This leg holds the sprung ball caster at the front of a serving cart and guides its travel: 9 mm up and 1 mm down from rest. Heights are from the floor, widths from the end rail's mid-plane.

- The end rail above is 20 mm thick and 40 high, its underside at 90. Each face has slots for M5 nuts at heights 100 and 120. A shelf lies on the rail at 130, flush with its outer face. Inside the rail a battery hangs under the shelf, down to 95, its side 19.5 mm from the mid-plane. The leg's M5 screws therefore have button heads, 2.8 mm high.
- The ball unit's body is 24 mm across, with its shoulder at 20 at rest.
- A 9 mm stem stands on the unit, its top at 53. A slot in it rides on a 3 mm cross pin at 46, which is glued into the leg.
- On the stem sits a coil spring, 8.8 mm outside and 34 long as fitted. It pushes 25 N, and 52 N at full rise.

If the wheels lose the floor, the leg carries about 130 N. Indoors, hard floors, ten a year.

At ten a year, with guide, foot and straps in one piece, I print it in PETG. It lies on its side, so the ribs run along the layers.

Three ribs, 7 mm in the middle and 5 outside, join the foot to the rail. The outer strap seats on the rail with two screws. The inner one stands 0.4 mm clear and is drawn in by a single screw, so scatter in rail and print does no harm. It ends at 128, under the shelf.

A 13 mm barrel on the middle rib has a 9.4 mm bore for stem and spring, closed at 87: the stem's 53 plus the spring's 34. Bore and pin hole are drilled to size after printing.

The foot has a 24.6 mm recess, 9 mm deep, into which the ball unit rises. A 3 mm sill across the ribs stops it there, so the spring takes no more than 52 of the 130 N, and the sill passes the rest to the ribs. The foot also has two 4.5 mm holes, 40 mm apart.

The part in FreeCAD (millimetres):

```python
"""Sprung leg. Leg and shim in one, with a barrel for stem and spring. The ball unit rises into the foot, as far as a sill across the ribs."""

from math import sqrt

import FreeCAD as App
import Part
from FreeCAD import Vector

WIDE = 40
THIN = 20
SLOT_OFF = 10
M4_FREE = 4.5
M5_FREE = 5.5
WALL, PLAY, LEAD_IN = 5, 0.3, 0.6  # printed walls, play of a socket, chamfer at a mouth
FLOOR_GAP = 90
SHELF_Z = FLOOR_GAP + WIDE
LOW_RAIL_Z = FLOOR_GAP + WIDE / 2
LEG_SPAN, LEG_T, LEG_RIB, LEG_WIDE = 30, 5, 7, 20
INNER_STRAP_PLAY, INNER_STRAP_TOP = 0.4, SHELF_Z - 2  # room for the scatter of print and rail; the strap is long enough to spring across it
FOOT_Z, FOOT_T, FOOT_R, FOOT_END_R, FOOT_LONG = 24, 5, 16, 7, 60
CASTER_HOLES = 40
CASTER_D = 24
CASTER_H = 20
SHIM = FOOT_Z - CASTER_H  # thickens the foot, down to the ball unit's shoulder
BUMP = FOOT_Z + FOOT_T - CASTER_H
SILL_T = 3
BARREL_D = 13
BARREL_BORE = 9.4
STEM_TOP = 53
PIN_HOLE = 3.1
PIN_Z = 46
SPRING_FITTED = 34
X, Y, Z = Vector(1, 0, 0), Vector(0, 1, 0), Vector(0, 0, 1)
BOTH = (-1, 1)


def block(x0, x1, y0, y1, z0, z1):
    corner = Vector(min(x0, x1), min(y0, y1), min(z0, z1))
    return Part.makeBox(abs(x1 - x0), abs(y1 - y0), abs(z1 - z0), corner)


def disc(d, z0, z1):
    return Part.makeCylinder(d / 2, abs(z1 - z0), Vector(0, 0, min(z0, z1)))


def hole(mouth, way, d, depth, lead=0):
    """A hole from its mouth along the given way, with a lead-in chamfer if one is given."""
    tool = Part.makeCylinder(d / 2, depth, mouth, way)
    if lead:
        tool = tool.fuse(Part.makeCone(d / 2 + lead, d / 2, lead, mouth, way))
    return tool


def caster_plate(z, thick):
    """A diamond plate: a circle in the middle, one at each end along x, and the straight flanks between them."""
    r0, r1, span = FOOT_R, FOOT_END_R, FOOT_LONG / 2 - FOOT_END_R
    c = (r0 - r1) / span
    s = sqrt(1 - c * c)
    x0, y0 = r0 * c, r0 * s
    x1, y1 = span + r1 * c, r1 * s
    outline = Part.Wire([
        Part.Arc(Vector(-x0, y0, z), Vector(0, r0, z), Vector(x0, y0, z)).toShape(),
        Part.LineSegment(Vector(x0, y0, z), Vector(x1, y1, z)).toShape(),
        Part.Arc(Vector(x1, y1, z), Vector(span + r1, 0, z), Vector(x1, -y1, z)).toShape(),
        Part.LineSegment(Vector(x1, -y1, z), Vector(x0, -y0, z)).toShape(),
        Part.Arc(Vector(x0, -y0, z), Vector(0, -r0, z), Vector(-x0, -y0, z)).toShape(),
        Part.LineSegment(Vector(-x0, -y0, z), Vector(-x1, -y1, z)).toShape(),
        Part.Arc(Vector(-x1, -y1, z), Vector(-span - r1, 0, z), Vector(-x1, y1, z)).toShape(),
        Part.LineSegment(Vector(-x1, y1, z), Vector(-x0, y0, z)).toShape(),
    ])
    plate = Part.Face(outline).extrude(Vector(0, 0, thick))
    return plate.cut([hole(Vector(side * CASTER_HOLES / 2, 0, z), Z, M4_FREE, thick) for side in BOTH])


def make_caster_leg():
    """Three ribs on a diamond foot; the two outer ones run up the faces of the end rail."""
    ribs = block(-LEG_SPAN / 2, LEG_SPAN / 2, -LEG_WIDE / 2, LEG_WIDE / 2, FOOT_Z + FOOT_T, FLOOR_GAP)
    ribs = ribs.cut([
        block(s * LEG_RIB / 2, s * (LEG_SPAN / 2 - LEG_T), -LEG_WIDE, LEG_WIDE, FOOT_Z + FOOT_T, FLOOR_GAP - LEG_T)
        for s in BOTH
    ])
    outer_strap = block(THIN / 2, THIN / 2 + WALL, -LEG_WIDE / 2, LEG_WIDE / 2, FLOOR_GAP, SHELF_Z)
    outer_strap = outer_strap.cut([
        hole(Vector(THIN / 2 + WALL, 0, LOW_RAIL_Z + s * SLOT_OFF), -X, M5_FREE, WALL) for s in BOTH
    ])
    inner_strap = block(-THIN / 2 - WALL, -THIN / 2 - INNER_STRAP_PLAY, -LEG_WIDE / 2, LEG_WIDE / 2, FLOOR_GAP, INNER_STRAP_TOP)
    inner_strap = inner_strap.cut(hole(Vector(-THIN / 2 - WALL, 0, LOW_RAIL_Z + SLOT_OFF), X, M5_FREE, WALL))
    return caster_plate(FOOT_Z, FOOT_T).multiFuse([ribs, outer_strap, inner_strap]).removeSplitter()


PIN_MOUTH = Vector(0, LEG_WIDE / 2, PIN_Z)


def make_caster_shim():
    """The lower part of the foot, down to the ball unit's shoulder at rest"""
    return caster_plate(CASTER_H, SHIM)


sill = CASTER_H + BUMP
leg = make_caster_leg().multiFuse([
    make_caster_shim(),
    block(-LEG_SPAN / 2, LEG_SPAN / 2, -LEG_WIDE / 2, LEG_WIDE / 2, sill, sill + SILL_T),
    disc(BARREL_D, sill, FLOOR_GAP),
]).removeSplitter()
leg = leg.cut(hole(Vector(0, 0, CASTER_H), Z, CASTER_D + 2 * PLAY, BUMP, LEAD_IN))
leg = leg.cut(hole(Vector(0, 0, sill), Z, BARREL_BORE, STEM_TOP + SPRING_FITTED - sill, LEAD_IN))
leg = leg.cut(hole(PIN_MOUTH, -Y, PIN_HOLE, LEG_WIDE))

result = leg.removeSplitter()
Part.show(result)
```
